First gear on the motor, 2,000 a year. Heights are from the tip of the motor's plain 2 mm shaft, positive toward the motor.

It meshes with a 22-tooth nylon wheel: module 0.4, 20 degrees, profile shift -0.3, at 6.45 mm centres (0.05 mm of that is room for swelling), heights 2.85 to 4.45 mm. The motor's front boss begins at 4.8 mm and mustn't be touched.

At the other end, the gearbox cover has a 9.6 mm round opening on the motor's axis, from -1.1 to 0.1 mm, with the bicycle's face right behind it. Please close that opening as far as a turning part can, to keep fluff out. The pinion is pressed on at the works and its depth should set itself. The motor idles at 1,010 rpm and stalls at 0.69 mN·m; it runs dry.

Centres of 6.45 mm, less the 0.05 mm of swelling room, with 22 teeth leave 10 for the pinion. With so few, I shift the profile by +0.3 to thicken the roots. Acetal moulds such small teeth well and runs dry against nylon.

The teeth run from the shaft's tip to 4.45 mm, level with the far side of the wheel and 0.35 mm short of the motor's boss.

A 9 mm flange, 0.8 mm thick, fills the cover's opening with 0.3 mm all round and stays 0.3 mm off the bicycle. It also sets the depth: its hole is only 1.2 mm, so the 2 mm shaft stops against it.

The bore is 1.9 mm, cut by five flutes. The ribs left between them crush onto the shaft, which keeps the press gentle where only about 0.5 mm of wall remains under the teeth. The gate mark lies in a 0.3 mm deep well in the flange, clear of the bicycle.

The model, in CadQuery:

```python
"""Motor pinion. The flange, below z = 0, closes the window in the cover; the motor's shaft is pressed in until it seats on it."""

from math import acos, cos, degrees, pi, radians, sin, tan
import cadquery as cq

SHEET = 3
FACE = SHEET / 2
MOTOR_SHAFT_L = 6
MODULE, PRESSURE_ANGLE, SHIFT, BACKLASH = 0.4, 20, 0.3, 0.07
PINION_Z = 10
GEAR_L = 4
PRESS_BORE, FLUTES, FLUTE_D, FLUTE_R = 1.9, 5, 1, 0.6  # the flutes leave crush ribs for the shaft
FLANGE_D = 9
FLANGE_T = 0.8
FLANGE_HOLE = 1.2
GATE_WELL_D, GATE_WELL_DEPTH, GATE_WELL_X = 1.8, 0.3, 3  # sinks the gate mark in the flange
PLATE_T = 1.2
THRUST_H = 0.2
END_PLAY = 0.3
WALL_H = GEAR_L + END_PLAY + 2 * THRUST_H
CHAMFER = 0.3  # lead-in of the bore
COVER_LAYER = FACE + PLATE_T  # its inner face
GEAR_LAYER = COVER_LAYER + THRUST_H + END_PLAY / 2
MOTOR_LAYER = COVER_LAYER + WALL_H + PLATE_T  # the motor's front
PINION_LAYER = MOTOR_LAYER - MOTOR_SHAFT_L


def polar(origin, length, angle):
    return origin[0] + length * cos(radians(angle)), origin[1] + length * sin(radians(angle))


def gear_section(teeth):
    """Involute teeth, the first on +x. Pinions are shifted outward and wheels as far inward."""
    shift = SHIFT if teeth == PINION_Z else -SHIFT
    pressure, pitch = radians(PRESSURE_ANGLE), MODULE * teeth / 2
    base, tip, root = pitch * cos(pressure), pitch + MODULE * (1 + shift), pitch - MODULE * (1.25 - shift)
    thickness = MODULE * (pi / 2 + 2 * shift * tan(pressure)) - BACKLASH / 2
    involute = lambda a: tan(a) - a
    half = lambda r: degrees(thickness / (2 * pitch) + involute(pressure) - involute(acos(min(base / r, 1))))
    start = max(base, root + 0.4 * MODULE)  # below it the root is fully rounded
    radii = [start + (tip - start) * step for step in (0, 0.1, 0.3, 0.6, 1)]
    section = cq.Workplane("XY").moveTo(*polar((0, 0), start, -half(start)))
    for k in range(teeth):
        middle, step = 360 * k / teeth, 360 / teeth
        at = lambda r, angle: polar((0, 0), r, middle + angle)
        section = (
            section.spline([at(r, -half(r)) for r in radii[1:]], includeCurrent=True)
            .threePointArc(at(tip, 0), at(tip, half(tip)))
            .spline([at(r, half(r)) for r in radii[-2::-1]], includeCurrent=True)
            .threePointArc(at(root, step / 2), at(start, step - half(start)))
        )
    return section.close()


length = GEAR_LAYER + GEAR_L - PINION_LAYER
gear = (
    gear_section(PINION_Z)
    .extrude(length)
    .faces(">Z")
    .workplane(origin=(0, 0, length))
    .cskHole(PRESS_BORE, PRESS_BORE + 2 * CHAMFER, 90)
    .polarArray(FLUTE_R, 0, 360, FLUTES)
    .hole(FLUTE_D)
)
flange = cq.Workplane("XY").circle(FLANGE_D / 2).circle(FLANGE_HOLE / 2).extrude(-FLANGE_T)
gate_well = (
    cq.Workplane("XY", origin=(GATE_WELL_X, 0, -FLANGE_T))
    .circle(GATE_WELL_D / 2)
    .extrude(GATE_WELL_DEPTH)
)

result = gear.union(flange).cut(gate_well)
```
